Design the rotating housing of a direct-drive propeller motor for a crop sprayer, 1,200 a year. Take z = 0 at the fixed pod's top face, on the motor axis.

A bonded magnet ring, 70 mm outside and 85 g, sits from z = 6 to 25. Fixed windings reach radius 29.5 and z = 25.5. The fixed bearing post inside them, 26 mm across, reaches z = 26.5. The 10 mm shaft is pressed in; a shim on it bears against you at z = 27, and its 13 mm head rests on you at z = 36. The propeller hub stands on you at z = 31, centred by its 15 mm bore, with four M3 screws from above at (±9, ±6).

The propeller pulls up 97 N and takes 3 N m at peak; top speed is 6,500 rpm. In hover, motor and controller together lose about 80 W. Rain and spray get in and must get out.

This is a round cup that must run true, so it is turned from 6061-T6, with the holes milled afterwards.

The rim is 73 mm outside, which leaves 1.5 mm round the magnet ring. At 6,500 rpm the magnets load it with about 0.085 × 0.033 × 681² / 2π = 207 N, or 7 MPa over the ring's length. A step to 67 mm stops the ring at z = 25. The rim ends 1 mm above the pod, and water leaves through that gap.

The top is 4 mm thick, tapped right through for the hub screws. The screws must not stand out below, where the fixed bearing post is only 0.5 mm away. They carry the torque directly, about 70 N each, so the press fit needn't. A boss 5 mm high centres the hub and lengthens the shaft's seat; the bore is 9.975 mm. Thrust pushes the boss against the shaft's head. Six 10 mm holes at radius 24 let air through over the windings.

CAD program (CadQuery, mm):

```python
"""Motor bell; z = 0 is 10 mm below the pod's top face, so z here is the brief's plus 10."""

import math
import cadquery as cq


def sin(degrees):
    return math.sin(math.radians(degrees))


def cos(degrees):
    return math.cos(math.radians(degrees))


def polar(r, degrees):
    return (r * cos(degrees), r * sin(degrees))


MOTOR_D = 73
BELL_Z0, BELL_Z1, BELL_TOP, BELL_SEAT_D, BELL_STEP_D = 11, 41, 4, 70, 67
BELL_BOSS, BELL_VENT_D, BELL_VENTS = (15, 5), 10, [polar(24, 30 + 60 * k) for k in range(6)]  # the boss holds the shaft and centres the propeller
SHAFT_D = 10
SHAFT_PRESS = 0.025
RING_Z = (16, 35)
HUB_SCREWS = [(x, y) for x in (-9, 9) for y in (-6, 6)]

BOSS_Z = BELL_Z1 + BELL_BOSS[1]
BELL_BORE = SHAFT_D - SHAFT_PRESS
BELL_OUTSIDE = [(MOTOR_D / 2, BELL_Z0), (MOTOR_D / 2, BELL_Z1 - 1.5), (MOTOR_D / 2 - 1.5, BELL_Z1), (BELL_BOSS[0] / 2 - 0.02, BELL_Z1), (BELL_BOSS[0] / 2 - 0.02, BOSS_Z - 0.4), (BELL_BOSS[0] / 2 - 0.42, BOSS_Z)]
BELL_INSIDE = [(BELL_BORE / 2 + 0.5, BOSS_Z), (BELL_BORE / 2, BOSS_Z - 0.5), (BELL_BORE / 2, BELL_Z1 - BELL_TOP), (BELL_STEP_D / 2, BELL_Z1 - BELL_TOP), (BELL_STEP_D / 2, RING_Z[1]),
               (BELL_SEAT_D / 2, RING_Z[1]), (BELL_SEAT_D / 2, BELL_Z0 + 0.4), (BELL_SEAT_D / 2 + 0.4, BELL_Z0)]

bell = cq.Workplane("XZ").polyline(BELL_OUTSIDE + BELL_INSIDE).close().revolve(360, (0, 0), (0, 1))

top = cq.Workplane("XY", origin=(0, 0, BELL_Z1))
screws = top.pushPoints(HUB_SCREWS).circle(3 / 2).extrude(-BELL_TOP)
vents = top.pushPoints(BELL_VENTS).circle(BELL_VENT_D / 2).extrude(-BELL_TOP)

result = bell.cut(screws).cut(vents)
```
